A formed ABS side panel of an outdoor robot needs a foothold at mid-length, where one M6 screw holds it to the frame. The screw comes up through a 24 mm rubber pad and a 10 mm sleeve, and reaches 10 mm above the pad's top, which is height zero. The panel's inner face stands 43.9 mm from the screw's axis at height zero, 43.3 mm at 18 and 42.4 mm at 36. People lean on the panel, so allow for 100 N up, down or inward at its face. The screw is undone at each wheel change, and the sun heats the panel. With two per robot, that makes 240 a year.

Because the screw is undone often, its thread must be metal: the foot has an 8 mm hole, 16 mm deep, for a brass M6 insert. That is the size that the common M6 inserts for plastic take; a 7 mm hole would be 1 mm too small for them. The body is printed in ASA, which bonds to ABS and stands the sun.

The bonded face is 36 mm high and 32 mm wide and follows the panel's slight lean in two flats. Toward the screw the block drops to 20 mm high, and a slope from there up to the face carries the load without a solid corner.

Pushed up at the panel, 100 N acts 43 mm from the screw. That is 4.3 N m on the section beside the insert, 24 mm wide with the 8 mm hole and 20 mm high, or 2.7 MPa. Printed plastic holds that easily along its layers but is weaker across them. So the block is printed lying on its side, which puts every layer in the plane of that bending. A hole printed that way comes out a little tight, so it is cleared with an 8 mm drill afterwards.

CAD program (build123d, mm):

```python
"""Side mount."""

from build123d import *

SIDE_MOUNT = (43.9, 43.3, 42.4)
MOUNT_H = 36
UP = (0, 0, 1)
DOWN = (0, 0, -1)
AFT = (1, 0, 0)
HANG = (Align.CENTER, Align.CENTER, Align.MAX)


def at(point, way=UP, x=None):
    """The place at a point whose z axis runs along way."""
    way = Vector(way).normalized()
    x = Vector(x or (AFT if abs(way.X) < 0.7 else (0, 1, 0)))
    return Location(Plane(point, x - way * x.dot(way), way))


def bore(place, d, depth):
    """A hole that runs from a place against its z axis."""
    with Locations(place):
        Cylinder(d / 2, depth, align=HANG, mode=Mode.SUBTRACT)


def body_mount(foot, middle, top, crown=None):
    """Block bonded inside a flank, +x toward the shell, with a brass insert from below"""
    with BuildPart() as p:
        with BuildSketch(Plane.XZ):
            Polygon((-11, 0), (foot, 0), (middle, MOUNT_H / 2), (top, MOUNT_H), (top - 7, MOUNT_H), (6, 20), (-11, 20), align=None)
        extrude(amount=16, both=True)
        if crown:
            with BuildSketch(Plane.XZ):
                Polygon((foot - crown, 0), (foot, 0), (middle, MOUNT_H / 2), (top, MOUNT_H), (foot - crown, MOUNT_H), align=None)
            revolve(axis=Axis((foot - crown, 0, 0), UP), mode=Mode.INTERSECT)
        bore(at((0, 0, 0), DOWN), 8, 16)  # the common M6 inserts for plastic take 8
    return p.part


result = body_mount(*SIDE_MOUNT)
```
